Between a gerotor pump and its valve block goes a plate that closes the gears' pocket and links each side of the pump to its own feed. The pocket is 28 mm across, centred 1 mm above the shaft's axis, and its chambers lie about 7 to 10 mm from that axis. The block's two feeds are 3.5 mm holes, 10 mm to either side of the axis and level with it. Four M4 screws on an 18.5 mm radius, one above the axis, one below and one to each side, pass through, and two 3 mm dowels 13 mm to each side and 13 mm below. Two 10.5 mm valve seats in the block's face, 11 mm to each side and 30 mm below the axis, must not work out, yet their 4 mm holes must stay open. Pressure is up to 4 MPa on either side, in oil. 4,000 a year.

The plate is one wall of the pump, so it has to be flat, hard-wearing and parallel. I turn it from continuous-cast iron, mill the ports and grind both faces.

- **Ports:** two kidneys, 3 mm wide and 3 mm deep, on a radius of 8.5 mm. They cover the chambers on each side. Solid lands of about 64° above and 48° below keep pressure and suction apart.
- **Feeds:** a 3.5 mm hole runs through from each kidney at 9.5 mm, half a millimetre inside the block's hole, so that it opens well into the kidney.
- **Thickness:** 6 mm leaves 3 mm behind the kidneys, and the block backs it.
- **Diameter:** 58 mm. The flat of the rim covers each valve seat's face by 1.6 mm and keeps it in, but the plate's edge stays 0.95 mm short of the seat's hole.

The dowel holes are reamed through to 3.02 mm, so that the plate slides onto dowels that are already fixed in the pump.

The model, in CadQuery:

```python
"""Port plate. X points up and Z along the shaft, from the pump to the block; the origin is on the shaft's axis, in the face toward the pump."""

import math
import cadquery as cq

GALLERY_D = 3.5
FEED_Y = 10
PLATE_D = 58
PLATE_T = 6
PUMP_SCREW_R, PUMP_DOWEL_AT = 18.5, (13, -13)
THROW = 1
KIDNEY_R, KIDNEY_W, KIDNEY_DEPTH, KIDNEY_ARC = 8.5, 3, 3, (42, 146)
LEAD_IN = 0.3

PUMP_SCREWS = [(PUMP_SCREW_R, 0), (0, PUMP_SCREW_R), (-PUMP_SCREW_R, 0), (0, -PUMP_SCREW_R)]
PUMP_DOWELS = [(PUMP_DOWEL_AT[1], side * PUMP_DOWEL_AT[0]) for side in (1, -1)]
PORTS = [(0, s * (FEED_Y - 0.5)) for s in (1, -1)]


def kidneys():
    start, end = KIDNEY_ARC
    middle = (start + end) / 2
    inner, outer = KIDNEY_R - KIDNEY_W / 2, KIDNEY_R + KIDNEY_W / 2

    def at(r, angle):
        a = math.radians(angle)
        return (THROW / 2 + r * math.cos(a), r * math.sin(a))

    kidney = (
        cq.Workplane("XY")
        .moveTo(*at(outer, start))
        .threePointArc(at(outer, middle), at(outer, end))
        .tangentArcPoint(at(inner, end), relative=False)
        .threePointArc(at(inner, middle), at(inner, start))
        .tangentArcPoint(at(outer, start), relative=False)
        .close()
        .extrude(KIDNEY_DEPTH)
    )
    return kidney.mirror("XZ", union=True)


plate = (
    cq.Workplane("XY")
    .circle(PLATE_D / 2)
    .extrude(PLATE_T)
    .faces("|Z")
    .edges()
    .chamfer(0.4)
    .faces("<Z")
    .workplane(origin=(0, 0, 0))
    .pushPoints(PUMP_SCREWS)
    .hole(4.5)
    .pushPoints(PUMP_DOWELS)
    .cskHole(3.02, 3.02 + 2 * LEAD_IN, 90)
    .pushPoints(PORTS)
    .hole(GALLERY_D)
    .cut(kidneys())
)

result = plate
```
